Two lead batteries of 5.3 kg each stand side by side in the robot's hull, and must stay there if it rolls over.

Datum is the surface that your part's feet stand on, midway between two M5 studs 184 mm apart. The batteries together are 152.4 mm wide, and their tops are 169 mm up. A 6 mm foam pad goes on top of them and should end up 4 mm thick, which takes about 200 N. The batteries' 5 mm high terminals lie 97 mm in front of the studs' line and 54 mm behind it. Something else holds the batteries lengthwise.

They come out only for renewal, after some years. The hull is closed but can be damp. 20 a year.

A hoop over both batteries, bent from 30 × 2 mm flat bar, needs no cutting but two drilled feet. In 5052 it bends without cracking and does not rust.

Inside it is 154 mm wide, 0.8 mm clear of the batteries on each side. Its top's underside is 173 mm up, which would leave the foam its 4 mm if the top stayed flat. The feet reach 102 mm from the middle, with 5.5 mm holes for the studs. The 30 mm width stays well clear of the terminals.

The foam's push bends the top: 200 N × 154 mm / 12 / 20 mm³ = 128 MPa if the corners held it stiffly, against about 190 at yield. With stiff corners the top would bow by 1.4 mm, but the long legs bend too: under 200 N it would bow by some 3 mm in the middle and 2 mm on average. The foam is pressed by only 2 mm, so about half its push is lost and some 100 N remain. The foam then ends up about 5 mm thick, which misses the 4 mm asked for. Upside down, the batteries weigh 104 N, so the hoop still keeps them in, but the foam barely presses them home and a jolt will shift them a little. So the hoop must change. 3 mm bar is 3.4 times as stiff, but by itself it keeps only about 150 N, with the foam at 4.5 mm. Under 200 N it bows by 0.6 mm on average, so its top's underside must also come down by that much, to 172.4 mm; the foam then gets its 4 mm and 200 N. How firmly the batteries then sit is to be tried.

The model, in OpenSCAD:

```openscad
// Battery strap.

$fn = 96;

SIDES = [1, -1];
SHEET = 2;
BATTERY = [76, 181, 167];
BATTERY_PAD = 2;
STRAP_STUD_X = 92;
STRAP_GAP = 4;
CLEAR_5 = 5.5;
BEND = SHEET;  // inside radius
eps = 0.01;

STRAP_HALF = BATTERY[0] + 1 + SHEET;
STRAP_TOP = BATTERY_PAD + BATTERY[2] + STRAP_GAP + SHEET;
STRAP_FOOT = STRAP_STUD_X + 10;
STRAP_W = 30;

function arc(centre, r, from, to, steps = $fn / 4) =
    [for (i = [0:steps])
        let (a = from + (to - from) * i / steps)
        centre + r * [cos(a), sin(a)]];

function flip(points) = [for (p = points) [-p[0], p[1]]];
function reverse(points) = [for (i = [len(points) - 1:-1:0]) points[i]];

// One face of the bent sheet, from the right foot to the top bend.
function half_face(depth) = concat(
    [[STRAP_FOOT, SHEET - depth]],
    arc([STRAP_HALF + BEND, SHEET + BEND], BEND + depth, 270, 180),
    arc([STRAP_HALF - SHEET - BEND, STRAP_TOP - SHEET - BEND], BEND + SHEET - depth, 0, 90)
);

// The same face from foot to foot.
function face(depth) = concat(half_face(depth), reverse(flip(half_face(depth))));

// The section of the bent sheet.
module strip() {
    polygon(concat(face(0), reverse(face(SHEET))));
}

// A hole from the face down.
module bore(diameter, depth) {
    translate([0, 0, -depth - eps])
        cylinder(d = diameter, h = depth + 2 * eps);
}

module strap() {
    difference() {
        rotate([90, 0, 0])
            linear_extrude(height = STRAP_W, center = true)
                strip();
        for (side = SIDES)
            translate([side * STRAP_STUD_X, 0, SHEET])
                bore(CLEAR_5, SHEET);
    }
}

strap();
```
